- Seals a three-core lead where it leaves a servo's metal case, to IP67.
- Opening: a slot with round ends, 7.0 x 3.4 mm, through a wall 1.7 mm thick.
- Lead: three cores of 1.5 mm diameter, side by side at 1.9 mm pitch, centred in the slot.
- A tug on the lead from outside must not reach the solder joints inside.
- It is fitted from inside the case, by drawing the lead outward, and must then stay put.
- Mud, water, -10 to 50 °C, and a lead that flexes in use.
- 20,000 a year.

Three round cores leave gaps that a slipped-on rubber would have to close by squeezing alone. Moulding TPU directly round them fills those gaps and lets the grommet take a pull. The cores lie in the mould's parting.

The neck is as long as the wall is thick. At 7.3 x 3.7 mm it is 0.15 mm oversize all round, and that squeeze is the seal.

Inside, a collar 0.9 mm thick overlaps the slot by 0.8 mm on every side and stops the grommet from following the lead out. Outside, a boot overlaps it by 0.4 mm, less than the collar, because it has to pass through the slot. Its sides taper by 20 degrees over 1.6 mm, so its tip is smaller than the slot and finds its own way; the wide end then snaps out behind the wall. Holding force and tightness are to be tested.

CAD program (FreeCAD, mm):

```python
"""Grommet. Moulded onto the lead, so that its collar takes a pull. Its axis is z, from the outside of the end wall outward."""

import math

import FreeCAD as App
import Part
from FreeCAD import Vector

CASE_L = 40.6
ROOM_L = 37.2
SLOT_W = 7.0
SLOT_H = 3.4
CORE_D = 1.5
CORE_PITCH = 1.9
GROMMET_SQUEEZE, BOOT_L, BOOT_RIM, BOOT_TAPER, COLLAR_T, COLLAR_RIM = 0.15, 1.6, 0.4, 20, 0.9, 0.8
END_WALL = (CASE_L - ROOM_L) / 2


def slot(width, height, z):
    r = height / 2
    x = width / 2 - r
    return Part.Face(Part.Wire([
        Part.LineSegment(Vector(-x, -r, z), Vector(x, -r, z)).toShape(),
        Part.Arc(Vector(x, -r, z), Vector(x + r, 0, z), Vector(x, r, z)).toShape(),
        Part.LineSegment(Vector(x, r, z), Vector(-x, r, z)).toShape(),
        Part.Arc(Vector(-x, r, z), Vector(-x - r, 0, z), Vector(-x, -r, z)).toShape(),
    ]))


# boot, which snaps out through the slot: a tapered bar with half a cone at each end
x = (SLOT_W - SLOT_H) / 2
r1 = SLOT_H / 2 + BOOT_RIM
r2 = r1 - BOOT_L * math.tan(math.radians(BOOT_TAPER))
bar = Part.Face(Part.makePolygon([
    Vector(-x, -r1, 0),
    Vector(-x, r1, 0),
    Vector(-x, r2, BOOT_L),
    Vector(-x, -r2, BOOT_L),
    Vector(-x, -r1, 0),
])).extrude(Vector(2 * x, 0, 0))
ends = []
for side in (-1, 1):
    base = Vector(side * x, 0, 0)
    end = Part.makeCone(r1, r2, BOOT_L, base, Vector(0, 0, 1), 180)
    end.rotate(base, Vector(0, 0, 1), -90 * side)
    ends.append(end)
boot = bar.multiFuse(ends).removeSplitter()

# neck, squeezed in the slot
neck = slot(SLOT_W + 2 * GROMMET_SQUEEZE, SLOT_H + 2 * GROMMET_SQUEEZE, 0).extrude(Vector(0, 0, -END_WALL))

# collar
collar = slot(SLOT_W + 2 * COLLAR_RIM, SLOT_H + 2 * COLLAR_RIM, -END_WALL).extrude(Vector(0, 0, -COLLAR_T))

grommet = boot.multiFuse([neck, collar]).removeSplitter()
for i in (-1, 0, 1):
    grommet = grommet.cut(Part.makeCylinder(
        CORE_D / 2, BOOT_L + END_WALL + COLLAR_T + 2, Vector(i * CORE_PITCH, 0, -END_WALL - COLLAR_T - 1)))

result = grommet
Part.show(result)
```
